- Carries a belt-driven compressor block on a flat steel deck.
- Datum: deck top, under the middle of the block's feet; x along the belts, y along the shaft, z up.
- The block's feet are flat at z 42, with M10 threads at x ±42, y ±16.5. They can be bolted before the stand goes on the deck.
- The deck has captive M10 nuts at x ±106, y ±28, reached only from above.
- The shaft is at z 112. Belt pull: up to 700 N along x at a start, in a plane 124 in front of the datum.
- The pulleys must be brought in line by shifting the block a few millimetres along y.
- Indoors, oily. 400 a year.

A hat section gives a raised seat and two ears in one piece, so there is nothing to weld. It is laser-cut and folded from 5 mm S235, then powder coated.

The top is 150 mm wide at z 42, with 11 mm holes. Its bolts go up from inside the hat while the stand is still off the deck. The ears reach 119 mm each side and are bolted from above. Their slots, 12 x 18 mm, run along the shaft, so the block shifts about 4 mm each way to line up the pulleys.

The belt pull tips the stand with 700 x 112 = 78 N·m. Over bolts 212 mm apart that is 370 N an ear, 31 mm from the leg. On a section 90 mm long and 5 mm thick this bends with about 31 MPa.

The pull lies 124 mm in front, so it also twists the stand about z with 700 x 124 = 87 N·m. That is 410 N an ear along its slots, or 540 N together with the ear's 350 N share of the pull itself. Only the bolts' grip holds the ears along the slots: two M10 bolts with 10 kN each and a friction of 0.1 give 2000 N. Acting at the seat's height, the 410 N also rock each ear, with at most 410 x 42 / 56 = 310 N on one bolt. With 185 N from the tipping that is 495 N on half the section, or about 82 MPa, so S235 has plenty in hand.

The part in OpenSCAD (millimetres):

```openscad
// Air end stand.

$fn = 96;
eps = 0.01;

CLEAR_10 = 11;
SHAFT_Z = 771;
ROTOR_CENTRES = 56;
AIR_END_FOOT_Y = -70;
AIR_END_FOOT_X = [-14, 70];
AIR_END_FOOT_Z = [36, 69];
DECK_Z = 659;
STAND_W = 150;
STAND_L = 90;
STAND_EAR = 44;
STAND_T = 5;
STAND_BOLT = [106, 28];
BOTH = [-1, 1];

MESH_X = ROTOR_CENTRES / 2;
foot_mid = (AIR_END_FOOT_Z[0] + AIR_END_FOOT_Z[1]) / 2;

high = SHAFT_Z + AIR_END_FOOT_Y - DECK_Z - STAND_T;
half = STAND_W / 2 - STAND_T;

function arc(centre, r, from, to, steps = $fn / 4) =
    [for (k = [0 : steps]) let (a = from + (to - from) * k / steps)
        centre + r * [cos(a), sin(a)]];

// One half of the folded sheet's section; r is the inside radius.
module half_section(t, r) {
    top_bend = [half - r, high - r];
    foot_bend = [half + t + r, t + r];
    end = STAND_W / 2 + STAND_EAR;
    polygon(concat(
        [[-eps, high]],
        arc(top_bend, r, 90, 0),
        arc(foot_bend, r + t, 180, 270),
        [[end, 0], [end, t]],
        arc(foot_bend, r, 270, 180),
        arc(top_bend, r + t, 0, 90),
        [[-eps, high + t]]
    ));
}

module bent_section(t, r) {
    half_section(t, r);
    mirror([1, 0]) half_section(t, r);
}

module slot(width, height) {
    hull()
        for (b = BOTH)
            translate([0, b * (height - width) / 2]) circle(d = width);
}

module stand() {
    difference() {
        rotate([90, 0, 0])
            linear_extrude(STAND_L, center = true)
                bent_section(STAND_T, STAND_T);

        for (x = AIR_END_FOOT_X, z = AIR_END_FOOT_Z)
            translate([x - MESH_X, foot_mid - z, high - eps])
                cylinder(d = CLEAR_10, h = STAND_T + 2 * eps);

        // slots to bring the pulleys in line
        for (a = BOTH, b = BOTH)
            translate([a * STAND_BOLT[0], b * STAND_BOLT[1], -eps])
                linear_extrude(STAND_T + 2 * eps)
                    slot(12, 18);
    }
}

stand();
```
